Job: upright posts on a shaker tray that fence in microplates, singly or stacked.

A tray holds 49 of them, so the yearly number is 39,200. The tray is 5 mm aluminium plate, reachable from below before it goes into the machine; its underside must stay flat for sliding.

Around each nest, opposite posts stand 142 mm apart one way and 100 mm the other, centre to centre. The plates measure 127.76 x 85.48 mm and must drop in freely but hardly rattle. Stacks reach 160 mm and weigh up to 1.5 kg. The chamber leaves 387 mm above the tray.

The tray circles at 400 rpm on a 12.5 mm radius, so a stack pushes with about 33 N, at half its height. All mass on the tray adds to the shaking force, and people reach between the posts with gloves on. Culture medium, detergent and 70% ethanol get on them.

The nest sets the diameter. The standard footprint (ANSI/SLAS 1) lets a plate be 0.5 mm larger where the posts touch its sides, so up to 128.26 mm long. A 14 mm post would leave 142 - 14 = 128 mm, 0.26 mm too little for that plate. A 13 mm post leaves 142 - 13 = 129 mm and 100 - 13 = 87 mm, so the longest plate has 0.74 mm of play and a nominal one 1.24 and 1.52 mm. Of the whole-millimetre bars that let every standard plate in, 13 mm is the thickest and so rattles least.

The height of 180 mm stands 20 mm above the tallest stack. The top edge is rounded to 5.5 mm, which leads plates in and spares gloves.

With 49 on the tray, mass decides the material. In aluminium 6061-T6 a pin weighs about 63 g and the set 3.1 kg; steel would nearly triple that. Anodising protects it from medium and cleaner.

At 39,200 a year the pin must be simple: bright bar, domed at one end and drilled and tapped M5, 16 mm deep, at the other. A countersunk screw from below holds it and leaves the tray's underside flat.

The 33 N at 80 mm height bend the tapped root with about 2,600 N mm / 211 mm³ = 12 MPa.

The model, in CadQuery:

```python
"""Tray pin."""

import cadquery as cq

PIN_D = 13
PIN_H = 180
PIN_HOLE = 16

r = PIN_D / 2
nose = r - 1

pin = (
    cq.Workplane("XZ")
    .lineTo(r, 0)
    .lineTo(r, PIN_H - nose)
    .tangentArcPoint((r - nose, PIN_H), relative=False)
    .lineTo(0, PIN_H)
    .close()
    .revolve(360, (0, 0), (0, 1))
)


def blind_hole(d, depth):
    """A hole up from the origin that ends in the drill's point."""
    return (
        cq.Workplane("XZ")
        .polyline([(0, 0), (d / 2, 0), (d / 2, depth), (0, depth + 0.3 * d)])
        .close()
        .revolve(360, (0, 0), (0, 1))
    )


result = pin.cut(blind_hole(5, PIN_HOLE))
```
